Between a cryopump's base flange and the floor of its wide vacuum housing stands a narrower tube. It is part of the vacuum wall and joins the housing to the drive below. Heights are from the flange's top face.

- Flange: 304L, flat, with a low centring lip turned to suit the tube.
- Floor: 304L, underside at 34 mm, with a socket 3 mm deep bored to suit.
- Inside: a copper disc 68 mm across must pass through at assembly.
- Outside: four screw heads, 11.9 mm across, stand on the flange with their centres 46.5 mm from the axis. They must go in and be turned with the tube in place.
- Load: atmospheric pressure from outside, which also presses the ends together with about 460 N.
- Vacuum: below 1×10⁻⁷ mbar, with warming to 70 °C. No seal that needs renewal.
- 300 a year.

Two neighbours set the diameter. The copper disc needs more than 68 mm inside, and the screw heads start 40.5 mm from the axis, so the outside must stay below 81 mm. Stock tube of 76.1 mm with a 72.1 mm bore fits between them. It leaves 2 mm round the disc and 2.5 mm beside the screw heads.

At that size the tube needs no machining except facing to length, which suits 300 a year. It is 37 mm long: 34 mm between flange and floor, and 3 mm in the floor's socket.

The 2 mm wall is lightly loaded. End pressure gives 460 N / 466 mm² = 1 MPa, and the atmosphere round it 0.1 MPa × 38 / 2 = 1.9 MPa.

304L matches both neighbours, so the ends are TIG welded and no rubber ring is needed. The low carbon content keeps the welds resistant to corrosion.

The part in OpenSCAD (millimetres):

```openscad
// Neck.

$fn = 192;

CASE_TOP = 160;
FLOOR_Z = 201;
NECK_D = 76.1;
NECK_BORE = 72.1;
LIP = 3;
BASE_T = 7;
NECK_L = FLOOR_Z + LIP - CASE_TOP - BASE_T;

eps = 0.01;

difference() {
    cylinder(d = NECK_D, h = NECK_L);
    translate([0, 0, -eps])
        cylinder(d = NECK_BORE, h = NECK_L + 2 * eps);
}
```
